Needed: 200,000 a year of a cover that shuts the gearcase of a vacuum robot's roller against dust, keeps its grease in and holds its gears in place.

Datum: the roller's axis at the case's open rim; z outward. The other shafts lie on one line from it, the idler at 15.2 and the motor at 38.4.

- Case, in acetal: its rim follows a band round circles of radius 12.1, 20.8 and 12.6 on the three axes, with 1.3 walls.
- Idler: wheel 37.9 across, 0.5 below the rim. Its steel pin, 2 across, stands 1.2 above the rim and needs support there.
- Output gear: its face lies 5.4 below the rim, flat between radius 6 and 8.4. Its journal sits in a ball bearing that can slide outward; the gear must not follow by more than about 0.3.
- The joint stays shut for life.

The joint is never opened, so I weld the lid on and save screws and their bosses. That calls for the case's own material, acetal, injection moulded. A flat underside on the flat rim can't be welded reliably, as nothing starts the melt. So the lid has a ridge all round for ultrasonic welding, 0.5 mm high and 0.6 mm wide at its foot, 0.7 mm in from the lid's edge, which is over the middle of the rim. The welder is set to sink the lid by the ridge's full height, since any of it left standing would add to the output gear's play.

The lid is a 2 mm plate with the rim's outline. A blind hole, 1.3 mm deep and 2.05 mm wide, takes the end of the idler's pin, which is then held at both ends and can't lean under the tooth load.

A crescent-shaped step, 1 mm high, fits inside the wall round the output gear and places the lid for welding; half its height is already in the case when the ridge meets the rim. It stops short of the idler, whose wheel runs only 0.5 mm below the rim; a 40 mm circle is cleared there.

To hold the output gear I add one post, 5.1 mm long and 3 mm thick. It stands 7.4 mm from the roller's axis, on the side away from the idler, over the flat ring of the gear's face. Its end, 2.8 mm wide, reaches 0.4 mm past the ring over the roots of the teeth, but the ring keeps it from dropping between them. The post ends 0.3 mm short, so it touches only if gear and bearing start to creep out.

The model, in build123d:

```python
"""Roller gear lid."""

import math
from build123d import *

WALL = 2
GAP = 0.3
DRAFT, CONE = 0.6, 1.2  # on walls, and on bosses and cores
GEAR_PIN_D = 2
BRUSH_STAGES = ((0.8, 12, 46), (0.8, 14, 24))
BRUSH_TRAIN_ANGLE = 65
BRUSH_BOX_DEPTH = 15.8


def polar(r, angle, centre=(0, 0)):
    return centre[0] + r * math.cos(math.radians(angle)), centre[1] + r * math.sin(math.radians(angle))


def band(circles, by=0):
    """The outline that a taut band takes, anticlockwise round the circles (x, y, r)."""
    normals = [math.degrees(math.atan2(b[1] - a[1], b[0] - a[0]) - math.acos((a[2] - b[2]) / math.dist(a[:2], b[:2]))) for a, b in zip(circles, [*circles[1:], circles[0]])]
    with BuildSketch() as sketch:
        with BuildLine():
            for k, (x, y, r) in enumerate(circles):
                following = circles[(k + 1) % len(circles)]
                CenterArc((x, y), r + by, normals[k - 1], (normals[k] - normals[k - 1]) % 360)
                Line(polar(r + by, normals[k], (x, y)), polar(following[2] + by, normals[k], following))
        make_face()
    return sketch.sketch


def drafted(sketch, z0, z1, draft=DRAFT):
    """The sketch at level z0, run to z1 and narrowing on its way; a negative draft widens it."""
    solid = Solid.extrude(Pos(0, 0, z0) * sketch.faces()[0], (0, 0, z1 - z0))
    if draft:
        sides = [face for face in solid.faces() if abs(face.normal_at().Z) < 0.5]
        solid = solid.draft(sides, Plane((0, 0, z0), z_dir=(0, 0, z1 - z0)), draft)
    return solid


def Prism(sketch, z0, z1, draft=DRAFT, mode=Mode.ADD):
    """A drafted extrusion."""
    return BasePartObject(drafted(sketch, z0, z1, draft), align=None, mode=mode)


def Post(d, z0, z1, draft=CONE, mode=Mode.ADD):
    """A drafted boss, pin or bore, d across at level z0."""
    axis, length = Plane((0, 0, z0), x_dir=(1, 0, 0), z_dir=(0, 0, z1 - z0)), abs(z1 - z0)
    tip = d / 2 - length * math.tan(math.radians(draft))
    return BasePartObject(Solid.make_cone(d / 2, tip, length, axis) if draft else Solid.make_cylinder(d / 2, length, axis), align=None, mode=mode)


def Bore(d, z0, z1):
    """A plain cored hole."""
    return Post(d, z0, z1, 0, Mode.SUBTRACT)


BRUSH_SHAFTS = [polar(sum(m * (a + b) / 2 for m, a, b in BRUSH_STAGES[k:]), BRUSH_TRAIN_ANGLE) for k in range(3)]  # motor, idler, roller
BRUSH_OUTLINE = ((0, 0, 12.3), (*BRUSH_SHAFTS[1], 21), (*BRUSH_SHAFTS[0], 12.8), (*BRUSH_SHAFTS[1], 21))
BRUSH_LEVELS, BRUSH_FACE = (6.4, 11.3), 4  # the rows of gears in their case

with BuildPart() as lid:
    Prism(band(BRUSH_OUTLINE, -0.15), 0, WALL, 0)
    Prism(band([(0, 0, 10.6), (*polar(1, BRUSH_TRAIN_ANGLE + 180), 9.7)]), 0, -1, 0)
    with Locations(BRUSH_SHAFTS[1]):
        Bore(40, 0, -1)
        Bore(GEAR_PIN_D + 0.05, 0, 1.3)
    # The ridge that melts in the weld, over the middle of the case's rim
    with BuildPart():
        Prism(band(BRUSH_OUTLINE, -0.55), 0, -0.5, 30)
        Prism(band(BRUSH_OUTLINE, -1.15), 0, -0.5, -30, Mode.SUBTRACT)
    # This post lets the output gear, and with it the bearing, creep out by no more than GAP
    with Locations(polar(7.4, BRUSH_TRAIN_ANGLE + 180)):
        Post(3, 0, BRUSH_LEVELS[0] + BRUSH_FACE + GAP - BRUSH_BOX_DEPTH)

result = lid.part
```
